At the end of a robot arm, tools and a sensor head must bolt to a standard face, ISO 9409-1-31.5-4-M5, with a 20 mm H7 centre and a 5 mm H7 pin hole. The part between that face and the last joint is needed 20 times a year. The joint's output is a 42 mm pilot that enters the part by 1.5 mm, with four M4 threads on a 32 mm circle at 45°, 135°, 225° and 315°, and a 4 mm dowel on the same circle at 70°. The joint's housing, 65 mm across, stands still 0.5 mm behind the part. From it a fixed 4 mm pin, 28.75 mm off the axis and at 180° when the roll is at zero, reaches 2 mm into the part's space; it should stop the roll 2° outside ±160°. The joint can push with 33 N m. Loads weigh up to 2 kg, outdoors.

The two hole patterns almost share a circle, 31.5 and 32 mm, so they must interlock. The tool's M5 threads stand at 0°, 90°, 180° and 270°, the joint's screws between them. The tool's pin needs a place too, so I give it the fourth one, at 315°, and use three M4 screws with the dowel. Their heads sink into 7.5 mm counterbores, so the tool sits flat.

A groove in the back, 5 mm wide and 2.5 deep, lets the fixed pin run through ±162° and then stops it. At 33 N m the pin presses with 33/0.02875 = 1,150 N on 4 x 2 mm, or 143 N/mm², which 6061-T6 bears.

At 9.5 mm thick, the part leaves 8 mm of M5 thread beyond the pilot. It is turned from bar to the housing's 65 mm, then drilled, tapped and grooved, and anodised.

The model, in FreeCAD:

```python
"""Tool flange."""

import FreeCAD as App
import Part
from FreeCAD import Vector
from math import cos, radians, sin

LIMITS = {"waist": (-150, 150), "shoulder": (0, 180), "elbow": (-165, 0), "pitch": (-80, 80), "yaw": (-85, 85), "twist": (-160, 160)}
JOINT_D = 65
TIE_PCD = 57.5
LEAD = 0.3
PILOT_D = 42
PILOT_H = 1.5
OUTPUT_PCD = 32
LINK_FLOOR = 5
END_STOPS, STOP_R, STOP_W, STOP_DEPTH = {"waist": (180, 180), "yaw": (120, 210), "twist": (180, 180)}, TIE_PCD / 2, 5, 2.5
TOOL_T = 9.5
UP = Vector(0, 0, 1)
DOWN = Vector(0, 0, -1)
BOTH = (-1, 1)


def polar(radius, angle):
    return Vector(radius * cos(radians(angle)), radius * sin(radians(angle)), 0)


def circle_of(pcd, count, first=0):
    return [polar(pcd / 2, first + 360 * k / count) for k in range(count)]


def bores(spots, z, d, depth):
    return [Part.makeCylinder(d / 2, depth, spot + UP * z, DOWN) for spot in spots]


OUTPUT_SPOTS = circle_of(OUTPUT_PCD, 4, 45)
TOOL_SPOTS, TOOL_PIN_SPOT, TOOL_PIN_D = circle_of(31.5, 4), polar(31.5 / 2, 315), 5  # ISO 9409-1-31.5-4-M5
TOOL_SCREW_SPOTS = OUTPUT_SPOTS[:3]  # the tool's pin takes the fourth place
DOWEL_D = 4
LINK_DOWEL_SPOTS = [polar(OUTPUT_PCD / 2, 70)]
TOOL_HOLES = (bores(TOOL_SCREW_SPOTS, TOOL_T, 4.5, TOOL_T - PILOT_H)
              + bores(TOOL_SCREW_SPOTS, TOOL_T, 7.5, TOOL_T - LINK_FLOOR)
              + bores(TOOL_SPOTS, TOOL_T, 5, TOOL_T - PILOT_H)  # tap through
              + bores(LINK_DOWEL_SPOTS, TOOL_T, DOWEL_D + 0.05, TOOL_T - PILOT_H)
              + bores([TOOL_PIN_SPOT], TOOL_T, TOOL_PIN_D, 6))  # ream


def half_section(profile):
    """The half section of a round piece, from (diameter, z) corners. A third number chamfers that corner."""
    corners = [Vector(p[0] / 2, 0, p[1]) for p in profile]
    points = []
    for i, corner in enumerate(corners):
        if len(profile[i]) > 2:
            size = profile[i][2]
            for neighbour in (corners[i - 1], corners[(i + 1) % len(corners)]):
                points.append(corner + (neighbour - corner).normalize() * size)
        else:
            points.append(corner)
    return Part.Face(Part.makePolygon(points + points[:1]))


def turn(profile):
    return half_section(profile).revolve(Vector(0, 0, 0), UP, 360)


def stop_arc(joint):
    """The bearings at which a stop groove's centre line begins and ends. The pin, 1 mm narrower than the groove, runs 1 degree past them."""
    return [END_STOPS[joint][1] + s * (LIMITS[joint][1] + 1) for s in BOTH]


def stop_groove(joint):
    start, end = stop_arc(joint)
    middle = (start + end) / 2
    inner, outer = STOP_R - STOP_W / 2, STOP_R + STOP_W / 2
    start_tip = polar(STOP_R, start) + polar(STOP_W / 2, start - 90)
    end_tip = polar(STOP_R, end) + polar(STOP_W / 2, end + 90)
    groove = Part.Wire([
        Part.Arc(polar(outer, start), polar(outer, middle), polar(outer, end)).toShape(),
        Part.Arc(polar(outer, end), end_tip, polar(inner, end)).toShape(),
        Part.Arc(polar(inner, end), polar(inner, middle), polar(inner, start)).toShape(),
        Part.Arc(polar(inner, start), start_tip, polar(outer, start)).toShape(),
    ])
    return Part.Face(groove).extrude(UP * STOP_DEPTH)


TOOL_FLANGE = [(20, PILOT_H), (PILOT_D + 0.04, PILOT_H), (PILOT_D + 0.04, 0, LEAD), (JOINT_D, 0, LEAD), (JOINT_D, TOOL_T, 2), (20, TOOL_T, LEAD)]

p = turn(TOOL_FLANGE)
p = p.cut(stop_groove("twist"))
for hole in TOOL_HOLES:
    p = p.cut(hole)

result = p.removeSplitter()
Part.show(result)
```
